- Where it sits: in the 20 mm gap between a cross tube and the side channel of a welded table frame above it. It carries the channel on the tube.
- Datum: the tube's centreline, positive to the rear. The tube is 60 wide (-30 to +30) and runs square to the channel, whose underside is 60 wide.
- Webbing 2 mm thick is wrapped round the channel from -25 to +125 and must pass between channel and support without being pinched. A second strap occupies -145 to -85.
- Load: 1 kN down, when a sheet is set down on this side first.
- The frame is painted before the webbing goes on.
- 120 a year.

The gap is 20 mm and the channel is 60 mm wide, so a length of 60 x 20 mm S235 flat bar fits with no machining to width or thickness. It welds to both neighbours.

The webbing lies right above the tube, where the load would like to go straight down. I mill a relief 4 mm deep and 153 mm long into the top, twice the webbing's thickness, so the band can be threaded through after painting. The channel then rests on a land about 53 mm long at each end of the relief.

That sets the length at 260 mm, from -80 to +180, which stays 5 mm clear of the second strap.

In the worst case the far land takes the whole 1 kN at its outer end, 150 mm from the tube's edge. The 16 mm left under the relief then sees about 59 MPa, which S235 takes easily.

The part in CadQuery (millimetres):

```python
"""Beam shoe. Between the cross tube and the side channel; the webbing passes through its relief.

y runs to the rear, with the tube's centreline at y = 1735; z = 0 is the top of the tube.
"""

import cadquery as cq

SADDLE_T = 20
FRAME_W = 60
SHOE_Y = (1655, 1915)
SHOE_RELIEF = 4
BAND_Y = (1735, 1785, 1835)
BAND_W = 49
SLING_Y = (BAND_Y[0] - BAND_W / 2 - 2, BAND_Y[-1] + BAND_W / 2 + 2)

# side profile, extruded across the frame
result = (
    cq.Workplane("YZ")
    .moveTo(SHOE_Y[0], 0)
    .lineTo(SHOE_Y[1], 0)
    .lineTo(SHOE_Y[1], SADDLE_T)
    .lineTo(SLING_Y[1], SADDLE_T)
    .lineTo(SLING_Y[1], SADDLE_T - SHOE_RELIEF)
    .lineTo(SLING_Y[0], SADDLE_T - SHOE_RELIEF)
    .lineTo(SLING_Y[0], SADDLE_T)
    .lineTo(SHOE_Y[0], SADDLE_T)
    .close()
    .extrude(FRAME_W / 2, both=True)
)
```
